- A rectangular beam enters a drone's electronics tub through a notch in its wall. This part closes the gap against rain and spray.
- Datum: middle of the beam's underside, which lies on the notch's floor.
- Beam: 28 mm wide, 60 mm high.
- Notch: 31.9 mm wide at the floor, widening evenly to 36.9 mm at the tub's rim, 63 mm up. The wall is 2.5 mm thick.
- A soft cover gasket crosses the notch at rim height and needs something to rest on.
- The beam drops into the notch from above. No load.
- Two per drone, 10,000 a year.

The gap runs up both sides of the beam and over its top, so the seal is an inverted U that sits on the beam. It is open below, where the beam lies on the floor.

Foam suits a gap that grows from about 2 mm at the floor to 4.5 mm at the rim. The piece is cut oversize: its legs are 0.6 mm inside the beam's faces and 0.6 to 0.8 mm outside the notch's, so it is squeezed on both sides of the beam. The bridge is 4 mm deep in a 3 mm space and ends level with the rim, where the cover's gasket carries on over it.

The legs are 61 mm long below the bridge and the beam is 60 mm high, so with the bridge lying on the beam the notch's floor squeezes their feet by 1 mm. A seal cut only as high as the notch, 63 mm with its 4 mm bridge, would have legs of 59 mm. They would end 1 mm above the floor and let water in.

It is 4 mm thick along the beam, more than the 2.5 mm wall, so small errors in placing leave no slit. A steel-rule die cuts it from sheet, and it is stuck to the beam.

CAD program (OpenSCAD, mm):

```openscad
// Beam seal. Stuck round a beam, it fills the notch in the tub's wall, up to the cover's gasket. Drawn flat: y is up, z runs along the beam

$fn = 96;

FRAME_HEIGHT = 66;
FRAME_FLOOR = 3;
BEAM_WIDTH = 28;
BEAM_HEIGHT = 60;
BEAM_NOTCH = BEAM_WIDTH + 9;
BEAM_SEAL = 4;

// Below the bridge the legs are 1 longer than the beam is high, so that the notch's floor squeezes their feet
BEAM_SEAL_HALF = [
    [BEAM_WIDTH / 2 - 0.6, BEAM_HEIGHT - 1],
    [BEAM_WIDTH / 2 - 0.6, -2],
    [BEAM_NOTCH / 2 - 2, -2],
    [BEAM_NOTCH / 2 + 0.8, FRAME_HEIGHT - FRAME_FLOOR]
];
BEAM_SEAL_OUTLINE = concat(
    BEAM_SEAL_HALF,
    [for (i = [len(BEAM_SEAL_HALF) - 1 : -1 : 0]) [-BEAM_SEAL_HALF[i][0], BEAM_SEAL_HALF[i][1]]]
);

module seal() {
    linear_extrude(BEAM_SEAL)
        polygon(BEAM_SEAL_OUTLINE);
}

seal();
```
